This piece joins a crawler's camera head to its lifting frame and closes the back of the head's dry room. Datum: the head's roll axis at this piece's front face; y is up.

The frame's end face is 29 mm behind, 75 wide, from y = 13.5 to 29.5. A channel 39 wide opens through its middle, so screws and dowels find metal only beyond x = 19.5 on each side. When folded, the hull's front wall stands 11 behind, up to y = 13, and a crossbar's top is at y = -23. In front sits the head's housing, 60 wide, from y = -22.5 to 22, with a narrow crown to 29.5. A roll motor, 12 across and 26 long, lies behind the front face at y = 20.5. A circuit board in the housing needs 8 mm behind it for its parts. A 3 mm lead arrives from the frame at x = 16.5, y = 18.4, with small plugs up to 6 across.

The load is 100 N downward, 121 ahead. Outside is 10 m of water. 60 a year.

The frame offers a face only 16 mm high, and 100 N acts 150 mm ahead of it: 15 N m. The main screws therefore go as high as possible. Two M4 at y = 24 work over 10.5 mm against the frame's lower edge, with about 710 N each. Two M3 lower down and two dowels complete the joint.

I mill it from 6061-T6. The upper part is 29 mm deep and reaches the frame. Below, only a 10 mm apron remains, which folds down 1 mm in front of the hull.

The motor lies in a blind 12.05 mm bore that leaves 2.5 mm of wall behind it, so no water path opens there. The bore is 26.5 mm deep, 0.5 mm more than the motor's length: at just 26 mm, a motor slightly over length would hold its mounting plate off the front face. A pocket 8 mm deep takes the board's parts. The lead's hole is 6.5 mm to pass the plugs, and widens to 7.6 at the rear for a rubber seal. Threads, dowels and two screws from behind the apron hold the housing.

The model, in CadQuery:

```python
"""Head carrier."""

import cadquery as cq

FRAME_X = 37.5
FRAME_LOW = 22.5
FRAME_KNEE = 28
FRAME_TOP = 38.5
DECK_X = 27
FRAME_FRONT = -82
FRAME_SCREW = (33.3, 26.6)
BROW_SCREW = (23.5, 33)
BROW_SEAT = -18
BROW_NOTCH = 7.5
FRAME_DOWEL = (23.5, 26.2)
LEAD_X = 16.5
HEAD_Y, HEAD_Z, APRON_T = -111, 9, 10
NOSE_X = 30
NOSE_LOW = -22.5
NOSE_HIGH = 22
BROW_X = 12
NOSE_SCREW, NOSE_BACK_SCREW, SCORE, CARRIER_SCORE = (23.5, -17.5), (26.3, 8), 0.6, (34.5, 10)
NOSE_DOWEL = (26.3, -6)
HEAD_M = 0.5
HEAD_PINION = 18
ROLL_TEETH = 64
HEAD_ROOM, HEAD_POCKET, HEAD_BOARD_TOP = [(21, 19), (21, -11.5), (14.5, -18.5)], -8, 13
ROLL_PLATE_SCREWS = [(-10.2, -3.9), (10.2, -3.9)]
ROLL_MOTOR_Y = HEAD_M * (HEAD_PINION + ROLL_TEETH) / 2
PITCH = {1.6: 0.35, 2: 0.4, 2.5: 0.45, 3: 0.5, 4: 0.7, 5: 0.8, 6: 1, 8: 1.25}
CLEARANCE = {1.6: 1.8, 2: 2.4, 2.5: 2.9, 3: 3.4, 4: 4.5, 5: 5.5, 6: 6.6}
CAP_HEAD = {1.6: 3, 2: 3.8, 2.5: 4.5, 3: 5.5, 4: 7, 5: 8.5, 6: 10}
TIGHT = 0.02
SLIP = 0.03
SIDES = (-1, 1)


def seat(wp, d, deep, lead=0.4):
    """A bore with a lead-in."""
    return wp.cskHole(d, d + 2 * lead, 90, deep)


def tapped(wp, places, d, deep):
    """A blind thread, drilled two pitches deeper."""
    return (
        wp.pushPoints(places).hole(d, deep)
        .pushPoints(places).hole(d - PITCH[d], deep + 2 * PITCH[d])
    )


def counterbored(wp, d, deep, head_deep):
    return wp.cboreHole(CLEARANCE[d], CAP_HEAD[d] + 0.5, head_deep, deep)


def back(z):
    """A workplane that faces -z; its x runs the other way, its y is the part's."""
    return cq.Workplane(cq.Plane(origin=(0, 0, z), xDir=(-1, 0, 0), normal=(0, 0, -1)))


CROWN = FRAME_TOP - HEAD_Z
NOSE_SCREWS, NOSE_BACK_SCREWS, NOSE_DOWELS = [[(s * x, y) for s in SIDES] for x, y in (NOSE_SCREW, NOSE_BACK_SCREW, NOSE_DOWEL)]
FRAME_SCREWS, BROW_SCREWS, FRAME_DOWELS = [[(s * x, z - HEAD_Z) for s in SIDES] for x, z in (FRAME_SCREW, BROW_SCREW, FRAME_DOWEL)]
LEAD_HOLE, MOTOR_LEAD_HOLE = (LEAD_X, 18.4), (-6, ROLL_MOTOR_Y - 3.5)
LEAD_HOLE_D, LEAD_SEAL_D = 6.5, 7.6  # the lead's plugs pass through


def head_pocket():
    """Room for the head board's parts, with a corner that meets the lead's hole."""
    (x, top), *lower = HEAD_ROOM
    corner = LEAD_X - LEAD_HOLE_D / 2 - 0.2
    sharp = cq.Vector(corner, HEAD_BOARD_TOP, HEAD_POCKET / 2)
    points = [(x, top), (corner, top), (corner, HEAD_BOARD_TOP), (-x, HEAD_BOARD_TOP), *((-u, v) for u, v in lower), *lower[::-1]]
    return (
        cq.Workplane("XY")
        .polyline(points).close()
        .extrude(HEAD_POCKET)
        .edges("|Z")
        .filter(lambda e: (e.Center() - sharp).Length > 0.1)
        .fillet(3)
    )


def make_head_carrier():
    low, knee, depth = FRAME_LOW - HEAD_Z, FRAME_KNEE - HEAD_Z, HEAD_Y - FRAME_FRONT
    half = [(FRAME_X, NOSE_LOW), (FRAME_X, knee), (DECK_X, CROWN)]
    under = (
        cq.Workplane("XY")
        .box(2 * FRAME_X, low - NOSE_LOW, -APRON_T - depth, centered=False)
        .translate((-FRAME_X, NOSE_LOW, depth))
    )
    brow = (
        cq.Workplane("YZ").workplane(offset=BROW_X)
        .polyline([(CROWN, -21), (CROWN, 0), (NOSE_HIGH, 0)]).close()
        .extrude(FRAME_X - BROW_X)
    )
    body = (
        cq.Workplane("XY")
        .polyline(half + [(-x, y) for x, y in half[::-1]]).close()
        .extrude(depth)
        .cut(under)
        .cut(brow)
        .cut(brow.mirror("YZ"))
        .pushPoints([(s * (NOSE_X + CARRIER_SCORE[0]) / 2, CARRIER_SCORE[1]) for s in SIDES])
        .slot2D(CARRIER_SCORE[0] - NOSE_X + 1, 1)
        .cutBlind(-SCORE)
        .cut(head_pocket())
    )

    # the motor and its lead
    body = (
        body
        .pushPoints([(0, ROLL_MOTOR_Y)]).hole(12.05, 26.5)  # the motor is 26 long, and has end play
        .pushPoints([MOTOR_LEAD_HOLE]).hole(3.5, 24)
        .pushPoints([(MOTOR_LEAD_HOLE[0], (HEAD_BOARD_TOP - 1 + MOTOR_LEAD_HOLE[1]) / 2)])
        .rect(3.5, MOTOR_LEAD_HOLE[1] - HEAD_BOARD_TOP + 1)
        .cutBlind(HEAD_POCKET)
    )

    # the head's lead, from the back
    lead_hole = [(-LEAD_HOLE[0], LEAD_HOLE[1])]
    body = body.copyWorkplane(back(depth)).pushPoints(lead_hole).hole(LEAD_HOLE_D, -depth - 2.5)
    body = seat(body.pushPoints(lead_hole), LEAD_SEAL_D, 6, 0.3)

    # screws and dowels from the front
    body = body.copyWorkplane(cq.Workplane("XY"))
    body = tapped(body, [(x, ROLL_MOTOR_Y + y) for x, y in ROLL_PLATE_SCREWS], 2, 4.3)
    body = tapped(body, NOSE_SCREWS, 4, 7.2)
    body = seat(body.pushPoints(NOSE_DOWELS), 3 - TIGHT, 4.5, 0.3)
    body = counterbored(body.pushPoints(FRAME_SCREWS), 3, -depth, 5)
    body = (
        body
        .pushPoints(BROW_SCREWS).hole(CLEARANCE[4], -depth)
        .pushPoints([(x, y + 5) for x, y in BROW_SCREWS])
        .slot2D(10 + BROW_NOTCH, BROW_NOTCH, 90)
        .cutBlind(BROW_SEAT)
    )

    # screws and dowels from the back
    body = counterbored(body.copyWorkplane(back(-APRON_T)).pushPoints(NOSE_BACK_SCREWS), 3, APRON_T, 3.5)
    return seat(body.copyWorkplane(back(depth)).pushPoints(FRAME_DOWELS), 3 + SLIP, 5, 0.3)


result = make_head_carrier()
```
